We need a seal for the underside of a robot's cast base, where a sheet cover closes the cable space. Take the base's centre as datum. The opening is 272 mm across, inside a flat-bottomed recess 300 mm across and 7 mm deep from the soles of the feet. The cover is a 298 mm disc, 2 mm thick. Six M4 button-head screws hold it on a 286 mm circle, the first at 30° from the base's front-to-rear line, with heads 2.2 mm high. Their tapped holes run through into the cable space, so the screws go in with thread sealant. Nothing may touch the floor, so the seal can take up at most 2.8 mm. It must keep out dust and splashed coolant (IP54) and come off with the cover for service. Yearly need: 200.

The seal has to fill the land between the 272 mm opening and the 298 mm cover, so I make it a flat ring of exactly those diameters, 13 mm wide. NBR stands up to oil and coolant, but it must be soft closed-cell sponge, not solid sheet. The screws stand 143 mm apart, and the 0.8 MPa or more that squeezes solid NBR by a fifth would bow the 2 mm cover about 3 mm between them, so the seal would gape. Soft sponge takes about 0.03 MPa, and the cover bows about 0.1 mm. The sheet is 1 mm thick and is squeezed to 0.8 mm at the screws, a fifth, which leaves about 0.1 mm of squeeze midway. The screws are tightened no further than that. Cover and screw heads then end 7 − 0.8 − 2 − 2.2 = 2 mm above the floor.

Six 4.5 mm holes let the M4 screws through and keep the ring in place while the cover is offered up from below. They leave 3.75 mm of rubber outside and 4.75 mm inside, so the seal runs unbroken past each screw. For 200 a year I have it cut from sheet on a knife plotter, which saves buying a cutting die. A laser is out, as such sponge often holds PVC and would give off acid fumes.

The part in FreeCAD (millimetres):

```python
"""Floor gasket, centred on the base's centre. z = 0 is its face against the base, 7 mm above the soles of the feet, and +Z points down to the floor."""

import math
import FreeCAD as App
import Part
from FreeCAD import Vector


def polar(r, angle):
    return (r * math.cos(math.radians(angle)), r * math.sin(math.radians(angle)))


def ring(count, pcd, start=0):
    return [polar(pcd / 2, start + k * 360 / count) for k in range(count)]


CLEAR = {3: 3.4, 4: 4.5, 5: 5.5, 6: 6.6, 8: 9, 10: 11, 12: 13.5}
FLOOR_HOLE = 272
FLOOR_PLATE_D = 298
FLOOR_TAPS = ring(6, 286, 30)
GASKET_T = 1


def plain_holes(spots, screw):
    return [Part.makeCylinder(CLEAR[screw] / 2, GASKET_T, Vector(x, y, 0)) for x, y in spots]


gasket = Part.makeCylinder(FLOOR_PLATE_D / 2, GASKET_T)
gasket = gasket.cut(Part.makeCylinder(FLOOR_HOLE / 2, GASKET_T))
gasket = gasket.cut(plain_holes(FLOOR_TAPS, 4))

result = gasket
Part.show(result)
```
